Design the link between a mitre gear and the reducer that turns a welding robot's torch. It spins at up to 3,000 rpm in grease and passes 2.5 N m.

All distances are from the end face of the reducer's hollow input. That end is 42 mm in diameter for a length of 5.6 mm and has six M3 threads on a 35.5 mm circle. The reducer's case, which doesn't spin with it, begins 6 mm behind the end face. The gear's 48 mm bore must be carried from 18 to 30.5 mm, where a shoulder in the gear, of 36 mm bore, comes to rest on your part. The gear's own M4 set screw points inward at 24.5 mm. A slowly turning tube of 28 mm outside diameter runs through the middle and must not be touched. The gear goes on last. Each robot has one, 300 a year.

The gear needs a seat larger than the reducer's end, and a tube must pass inside both. That calls for a plain turned sleeve, 48 mm outside and 33.5 mm long.

At the reducer it slips 3 mm over the 42 mm end, which centres it. Next comes an 8 mm thick floor with a 29 mm bore, 0.5 mm clear of the tube all round. Six M3 screws hold the floor. Their 6.5 mm counterbores run the full depth from the gear's end, so a key reaches them before the gear is fitted. They leave 3 mm of wall outside.

The torque is small: 2.5 N m is about 23 N on each screw. The sleeve can therefore be aluminium, which adds little inertia at the fast side of the reducer. 7075-T6 is hard enough for the set screw, which bites in a drilled dimple 1 mm deep and can't creep round.

The model, in CadQuery:

```python
"""J6 input sleeve. The gear's end is on z = 0, and z runs toward the reducer, whose end face (the brief's datum) lies at z = 30.5."""

import math
import cadquery as cq

CLEAR = {3: 3.4, 4: 4.5, 5: 5.5, 6: 6.6, 8: 9, 10: 11, 12: 13.5, 16: 17.5}
SPOT_FACE = {3: 6.5, 4: 8, 5: 10, 6: 11, 8: 15, 10: 18, 12: 20, 16: 32}
JIG_POINT = 118  # HSS drills in a jig
LEAD_IN = 0.5  # chamfer of bores, spigots and shaft ends
PLAY = 0.04  # off a spigot or shaft that slides into its bore
HOLLOW_OUTZ = 21  # output face above the seat
HOLLOW_L = 55.5  # length of the hollow shaft, which is the length over all
HOLLOW_BORE = 29  # free bore for cables
HOLLOW_IND = 42  # input end diameter, h7
HOLLOW_IPCD = 35.5  # input bolt circle

J6_SEAT_X = 97
MITRE_TEETH = 40
MITRE_SCREW_Z = 39
J6_SLEEVE_X, J6_SLEEVE_D, J6_INPUT = 33, 48, (HOLLOW_IND, HOLLOW_OUTZ + 1 - HOLLOW_L)  # the sleeve carries the ring gear on the reducer's input
J6_SLEEVE_L = J6_SEAT_X + J6_INPUT[1] - J6_SLEEVE_X
RING_GEAR_TURN, DIMPLE = 180 / MITRE_TEETH, 1  # the ring gear's set screw ends in a dimple of the sleeve

outer = (J6_SLEEVE_D - PLAY) / 2
socket = (J6_INPUT[0] + PLAY) / 2
bore = HOLLOW_BORE / 2
relief = bore + 2
top = J6_SLEEVE_L + 3
seat = J6_SLEEVE_L - 8

# The closed profile (r, z), anticlockwise, with its square outside corners broken
sleeve = (
    cq.Workplane("XZ")
    .polyline([
        (outer - LEAD_IN, 0), (outer, LEAD_IN),
        (outer, top - LEAD_IN), (outer - LEAD_IN, top),
        (socket + LEAD_IN, top), (socket, top - LEAD_IN),
        (socket, J6_SLEEVE_L),
        (bore + LEAD_IN, J6_SLEEVE_L), (bore, J6_SLEEVE_L - LEAD_IN),
        (bore, seat + LEAD_IN), (bore + LEAD_IN, seat),
        (relief, seat),
        (relief, LEAD_IN), (relief + LEAD_IN, 0),
    ])
    .close()
    .revolve(360, (0, 0), (0, 1))
)

# screw seats
screw_seats = (
    cq.Workplane("XY")
    .polarArray(HOLLOW_IPCD / 2, 30, 360, 6)
    .circle(SPOT_FACE[3] / 2)
    .extrude(seat)
)

# screws
screws = (
    cq.Workplane("XY", origin=(0, 0, seat))
    .polarArray(HOLLOW_IPCD / 2, 30, 360, 6)
    .circle(CLEAR[3] / 2)
    .extrude(9)
)

# dimple
r = 4.2 / 2
point = r / math.tan(math.radians(JIG_POINT / 2))
surface = J6_SLEEVE_D / 2
dimple = (
    cq.Workplane("XZ", origin=(0, 0, MITRE_SCREW_Z - J6_SLEEVE_X))
    .polyline([(surface - DIMPLE - point, 0), (surface, 0), (surface, r), (surface - DIMPLE, r)])
    .close()
    .revolve(360, (0, 0), (1, 0))
    .rotate((0, 0, 0), (0, 0, 1), RING_GEAR_TURN)
)

result = sleeve.cut(screw_seats).cut(screws).cut(dimple)
```
